This is the upright middle plate of the shorter length of a crane runway beam. It stands between two flanges, each 200 mm wide and 12 mm thick, whose inner faces are 176 mm apart. It runs from the beam joint, over a column's axis, to the inner face of an end stop 3,080 mm further on.

A rail 94 mm high lies on the upper flange, directly above the plate. One wheel presses with up to 39 kN anywhere along it, and the greatest shear in the beam is 42 kN. Stiffeners stand against both sides every 430 mm. The beam works indoors in damp cement dust. Quantity: 40 a year.

Height and length follow from the gap and the two ends: 176 × 3,080 mm. What I have to settle is the thickness, and I take 8 mm.

In shear, 42,000 / (176 × 8) gives 30 MPa. Under a wheel, the load spreads at about 45° through 94 mm of rail and 12 mm of flange, so it reaches the plate over some 212 mm. That makes 39,000 / (212 × 8) = 23 MPa. The plate is only 22 times as high as it is thick, and the stiffeners hold it too, so it will not buckle at such stresses.

It is a strip cut from 8 mm S355 plate, 176 mm wide and 3,080 mm long; flat bar is rolled 180 mm wide, which would not go between the flanges. Both long edges stay straight for the flange welds. It needs no holes, and is painted with the finished beam.

The part in FreeCAD (millimetres):

```python
"""Short runway web, drawn lying flat: length along x, height along y, the origin at its middle."""

import FreeCAD as App
import Part
from FreeCAD import Vector

COLUMN_Y = (-4400, -1600, 1400, 4400)
RUNWAY_L = 9000
H_SIZE, H_FLANGE, H_WEB = 200, 12, 8
H_CLEAR = H_SIZE - 2 * H_FLANGE
POST_T = 20
RUNWAY_BEAM_L = RUNWAY_L - 2 * POST_T
RUNWAY_SECTIONS = {"Long": (-RUNWAY_BEAM_L / 2, COLUMN_Y[2]), "Short": (COLUMN_Y[2], RUNWAY_BEAM_L / 2)}  # spliced over the third column


def flat_bar(length, w, t):
    """Flat bar along x, about the origin."""
    return Part.makeBox(length, w, t, Vector(-length / 2, -w / 2, -t / 2))


section = "Short"
w = H_CLEAR
t = H_WEB

start, end = RUNWAY_SECTIONS[section]

result = flat_bar(end - start, w, t)
Part.show(result)
```
